Powered rollers move air cargo pallets sideways over a vehicle's deck, and this is the shell of one of them. It turns about a 40 mm shaft, to which it is joined by a steel disc inside each end. Pallets run 79.5 mm above the shaft's axis. The roller turns between two plates with faces 719 mm apart, and its top stands out through a slot in the deck's tread, centred on it, 710 mm long and 108 mm wide. The tread's underside is 61.5 mm above the shaft's axis. The roller must not rub on the plates or the tread. A bowed pallet can put 7.5 kN on one roller, spread along it, at up to 36 rpm, and its metal edge bumps on to the shell. There are 14 on each vehicle, 140 a year.

The running height fixes the outside at 159 mm, which is a standard tube size, so nothing needs turning. I saw it from S355 tube with a 3.6 mm wall.

Bending hardly matters: 7.5 kN spread between the two discs gives about 10 MPa. The wall is there for dents from pallet edges and for a sound weld to the discs. Denting I can't settle by a simple sum, so it has to be tried with a loaded pallet.

At 700 mm long it keeps 9.5 mm from each plate, but only 5 mm from each end of the tread's slot. That is still enough for sawing tolerance and some error in setting the bearings. At the sides it is tighter: the slot's lower edges lie 81.8 mm from the shaft's axis, so the shell clears them by 2.3 mm. The tube may come 1% over on its diameter, which takes 0.8 mm of that and leaves 1.5 mm for run-out and for setting the bearings. The ends are plain and square; the discs sit a little way inside, where they can be welded from outside. With 140 a year, a part made in one saw cut suits the shop.

The part in build123d (millimetres):

```python
"""End tube."""

from functools import cache
from build123d import *

INNER_D = 159
INNER_WALL = 3.6
END_ROLLER_L = 700


def ring(plane, outside, bore):
    with BuildSketch(plane) as sketch:
        Circle(outside / 2)
        Circle(bore / 2, mode=Mode.SUBTRACT)
    return sketch.sketch


def plain_ring(outside, bore, length):
    with BuildPart() as part:
        extrude(ring(Plane.XY, outside, bore), length)
    return part.part


@cache
def make_end_tube():
    return plain_ring(INNER_D, INNER_D - 2 * INNER_WALL, END_ROLLER_L)


result = make_end_tube()
```
